Faulty software must not be able to drive a wafer lift beyond its 10 mm stroke. This part ends the downward travel and carries the ring that ends the upward travel.

Datum: the deck's top on the stop's own axis, z up.
- Deck: 6.35 mm thick, with an M4 thread through it.
- Lift yoke: a 6.35 mm plate with an 8.5 mm hole round the axis. Its underside is at z 9.65 with the lift down, and rises by 10 mm.
- Upper ring: 4.5 mm bore, to be held with its underside at z 26.
- A screw head, 3 mm high, stands on the deck 6.25 mm from the axis.
- The stalled drive pushes with up to 150 N, either way.
- It must not shed particles or rust: cleanroom, 5 to 40 °C.
- We need 150 a year.

Both ends of the stroke are set by lengths on one turned piece, so nothing needs adjusting. The yoke lands on a shoulder at 9.65 mm. A stem goes on through the yoke's hole to 26 mm, which is the yoke's 6.35 plus the 10 mm stroke above that shoulder.

It is turned from 303 stainless bar, a grade that machines easily, then tumbled and passivated.

The foot is 12 mm across and passes the neighbouring screw head by 0.25 mm. Between the yoke's 8.5 mm hole and the shoulder's chamfer, 11.2 mm across, there are 42 mm² of contact: 150 / 42 = 3.6 MPa.

The stem is 7 mm across, which leaves 0.75 mm all round in the yoke's hole, so it does not guide the lift. A 4.5 mm bore runs through the whole length, and one long M4 screw clamps this part and the upper ring to the deck.

The part in build123d (millimetres):

```python
"""Lower stop. The yoke comes down on its shoulder; its stem spaces the upper stop."""

from build123d import *

PLATE = 6.35
EDGE = 0.4
CLEAR = {2: 2.4, 2.5: 2.9, 3: 3.4, 4: 4.5}
DECK_Z = 96
DECK_TOP = DECK_Z + PLATE
STROKE = 10
YOKE_Z = 112
YOKE_TOP = YOKE_Z + PLATE
STOP_D = 12
STOP_STEM = 7


def outline(points, plane=Plane.XY, radius=0):
    with BuildSketch(plane) as sketch:
        with BuildLine():
            Polyline(*points, close=True)
        make_face()
        if radius:
            fillet(sketch.vertices(), radius)
    return sketch.sketch


def turned(*steps):
    """The half section of a round piece, from (diameter, z) pairs."""
    return outline([(d / 2, z) for d, z in steps], Plane.XZ)


def rims(part, *which):
    """The circular edges about the z axis at the given (diameter, z)."""
    return [e for e in part.edges().filter_by(GeomType.CIRCLE)
            if any(abs(2 * e.radius - d) < 1e-3 and (e.arc_center - Vector(0, 0, z)).length < 1e-3 for d, z in which)]


STOP_H = YOKE_TOP + STROKE - DECK_TOP

shoulder = YOKE_Z - DECK_TOP
with BuildPart() as part:
    revolve(turned((CLEAR[4], 0), (STOP_D, 0), (STOP_D, shoulder), (STOP_STEM, shoulder), (STOP_STEM, STOP_H), (CLEAR[4], STOP_H)), Axis.Z)
    chamfer(rims(part, (STOP_D, shoulder)), EDGE)

result = part.part
```
